Each motor leaves the works with two open connector shells that must stay clean, and their threads undamaged, through parcel carriage and installation. A shell is 38.1 mm in diameter, threaded outside, and stands 20.6 mm above its square flange; measured from the shell's axis, washers and screw heads on the flange begin at 21.2 mm and rise 4.5 mm. The protection must come off by hand, often with gloves, go back on many times, and stay attached by a 1.6 mm cord. We fit 12,000 a year.

It has to stretch over a thread and be pulled off by hand, so I mould it in TPE. One piece then does the closing, gripping and tethering.

The skirt is 37.6 mm inside at the lid, 0.5 mm under the shell, and opens slightly toward its mouth, where a lead-in starts it over the thread. It is 18.5 mm long: it covers nearly the whole thread and stops 2.1 mm above the flange. Its outside is 41.4 mm, or 20.7 mm from the axis, so it passes inside the washers.

The lid is 45 mm across and 2.5 mm thick, with a shallow dish in its top. On one side a tapered tab reaches about 28 mm from the axis, for a gloved finger. Opposite it an eye with a 2 mm hole takes the cord. The skirt's 0.6 degree taper inside and out lets the part leave the mould.

The part in build123d (millimetres):

```python
"""Cap. Its skirt grips the shell and covers the thread; the brim has a pull tab on one side and an eye for its tether on the other.
Z runs up the shell's axis; z = 0 is the lid's underside, which rests on the shell's rim, 20.6 above the flange."""

import math
from build123d import *

SHELL_D = 38.1
CAP_D, CAP_T, CAP_DISH_D, CAP_TAB, CAP_EYE = 45, 2.5, 34, 28, 23
SKIRT_D, SKIRT_L = 41.4, 18.5
CAP_GRIP = 0.5


def slope(angle):
    return math.tan(math.radians(angle))


def section(points):
    """A half section (radius, z), to revolve about Z."""
    with BuildSketch(Plane.XZ) as sketch:
        Polygon(*points, align=None)
    return sketch.sketch


def vertices_at(sketch, spots):
    return [v for v in sketch.vertices() if any(math.dist((v.X, v.Y), spot[:2]) < 1e-4 for spot in spots)]


def outline(points):
    """A flat shape through corners (x, y) or (x, y, radius)."""
    with BuildSketch() as sketch:
        Polygon(*[p[:2] for p in points], align=None)
        for radius in sorted({p[2] for p in points if len(p) > 2}):
            fillet(vertices_at(sketch, [p for p in points if p[2:] == (radius,)]), radius)
    face = sketch.sketch.face()
    return face if face.normal_at().Z > 0 else -face


def pins(spots, d, z0, z1, draft=0):
    """Round pins, bosses or holes from z0 to z1: d at z0, growing by the draft toward z1."""
    r0, r1 = d / 2, d / 2 + abs(z1 - z0) * slope(draft)
    pin = Solid.revolve(section([(0, z0), (r0, z0), (r1, z1), (0, z1)]).face(), 360, Axis.Z)
    return [Pos(*spot) * pin for spot in spots]


grip, rim, lean = (SHELL_D - CAP_GRIP) / 2, SKIRT_D / 2, SKIRT_L * slope(0.6)
with BuildPart() as part:
    with BuildSketch():
        Circle(CAP_D / 2)
        add(outline([(-CAP_TAB - 1.5, 0, 3), (-CAP_D / 2 + 4, -11), (-CAP_D / 2 + 4, 11)]))
        with Locations((CAP_EYE - 1, 0)):
            SlotCenterToCenter(2, 6)
    extrude(amount=CAP_T)
    revolve(section([(0, CAP_T), (CAP_DISH_D / 2 + 0.5, CAP_T), (CAP_DISH_D / 2, CAP_T - 0.5), (0, CAP_T - 0.5)]), Axis.Z, mode=Mode.SUBTRACT)
    revolve(section([(rim, 0), (rim - lean, -SKIRT_L), (grip + lean + 0.4, -SKIRT_L), (grip + lean, 1 - SKIRT_L), (grip, 0)]), Axis.Z)
    add(pins([(CAP_EYE, 0)], 2, 0, CAP_T), mode=Mode.SUBTRACT)

result = part.part
```
